Tools bolt to this piece at the end of a collaborative arm, and it also closes the electronics room behind it. Measure from the tool face, z = 0, with the arm toward −z.

The tool side follows ISO 9409-1-50-4-M6: four M6 on Ø50, a Ø31.5 recess, a Ø63 rim and a 6 mm pin hole on the bolt circle. On the arm side it meets a ring of Ø82 outside and Ø62 bore, whose end face is at z = −10.5. That ring has six M3 threads on Ø72.6, and an O-ring sits in the chamfer of its bore. Seen from the tool and counted anticlockwise from x, the threads stand at 45° and every 60° on, and the pin hole belongs at 180°. Behind it, keep clear of everything below z = −15.

A 3 kg tool hangs here, and a person may lean on it with 150 N. Brushes drip ink on it, so nothing may leak through. Quantity: 1,500 a year.

Nearly every surface is round about one axis, so I turn it from 6061-T6 and drill it. A pilot 3 mm high enters the ring's bore with 0.02 mm of play on the radius; it centres the flange and backs the O-ring.

Ink rules out through holes in the middle. The recess is 6 mm deep over a 7.5 mm floor. The M6 threads are 9.5 mm deep and blind in a total thickness of 13.5 mm, and the pin hole is blind too. The only through holes are the six for the M3 screws, and they lie outside the O-ring.

Those screws are countersunk into a rim 4.5 mm thick. The rim lies 6 mm behind the tool face, so no screw head can touch a tool. Its outer edge has a 1 mm chamfer, since hands rest there.

The model, in FreeCAD:

```python
"""Tool flange."""

import math
import FreeCAD as App
import Part
from FreeCAD import Vector

FLANGE = 103.5  # from the arm's fifth axis to the tool face; taken off below, so that z = 0 is the tool face
TOOL_R, TOOL_RING_END, TOOL_RIM_END = 41, 93, 97.5  # outer radius; the ring's end face and the front of this flange's rim, both from the fifth axis
ISO_RIM, ISO_RECESS, ISO_CIRCLE, ISO_PIN = 63, 31.5, 50, 6
FIT = 0.02  # play on the radius at pilots and bonded seats
TOOL_ROOM_R = 31
TOOL_SCREW_R = 36.3
LID_PILOT = 3
PITCH = {2: 0.4, 2.5: 0.45, 3: 0.5, 4: 0.7, 5: 0.8, 6: 1, 8: 1.25}


def circle(radius, angles, z=0):
    return [App.Placement(Vector(0, 0, 0), App.Rotation(Vector(0, 0, 1), a))
            * App.Placement(Vector(radius, 0, z), App.Rotation()) for a in angles]


def chamfered(profile):
    """A profile's corners; a third number at a corner is its chamfer."""
    points = []
    for before, p, after in zip(profile[-1:] + profile[:-1], profile, profile[1:] + profile[:1]):
        if len(p) == 3:
            for q in (before, after):
                t = p[2] / math.dist(p[:2], q[:2])
                points.append((p[0] + (q[0] - p[0]) * t, p[1] + (q[1] - p[1]) * t))
        else:
            points.append(p)
    return points


def turned(profile):
    """A profile of (radius, z), revolved about z."""
    points = [Vector(r, 0, z) for r, z in chamfered(profile)]
    face = Part.Face(Part.makePolygon(points + points[:1]))
    return face.revolve(Vector(0, 0, 0), Vector(0, 0, 1), 360)


def bore(at, d, depth, kind="plain", sink=0):
    """What drills, reamers and taps take away for this hole."""
    r = d / 2
    side = [(sink / 2 + 0.2, 0.2), (r, r - sink / 2)] if sink else [(r, 0.2)]
    side.append((r, -depth))
    if kind != "plain":
        less, deeper = (PITCH[d] / 2, 2 * PITCH[d]) if kind == "tap" else (0.1, 0.5)
        side += [(r - less, -depth), (r - less, -depth - deeper)]
    cutter = turned([(0, 0.2), *side, (0, side[-1][1])])
    return cutter.transformed(at.toMatrix())


LID_ANGLES = range(45, 405, 60)
TOOL_FLANGE = [(0, TOOL_RING_END - FLANGE - LID_PILOT), (TOOL_ROOM_R - FIT, TOOL_RING_END - FLANGE - LID_PILOT, 0.5), (TOOL_ROOM_R - FIT, TOOL_RING_END - FLANGE),
               (TOOL_R, TOOL_RING_END - FLANGE, 0.3), (TOOL_R, TOOL_RIM_END - FLANGE, 1), (ISO_RIM / 2, TOOL_RIM_END - FLANGE), (ISO_RIM / 2, 0, 0.5),
               (ISO_RECESS / 2, 0, 0.5), (ISO_RECESS / 2, -6), (0, -6)]
ISO_ANGLES, ISO_PIN_ANGLE = range(45, 360, 90), 180


def tool_flange_holes():
    return ([bore(at, 6, 9.5, "tap") for at in circle(ISO_CIRCLE / 2, ISO_ANGLES)]  # blind, so that no ink gets in
            + [bore(at, ISO_PIN, 7, "ream") for at in circle(ISO_CIRCLE / 2, [ISO_PIN_ANGLE])]
            + [bore(at, 3.4, TOOL_RIM_END - TOOL_RING_END, sink=6.8) for at in circle(TOOL_SCREW_R, LID_ANGLES, TOOL_RIM_END - FLANGE)])


piece = turned(TOOL_FLANGE)
holes = tool_flange_holes()

result = piece.cut(holes).removeSplitter()
Part.show(result)
```
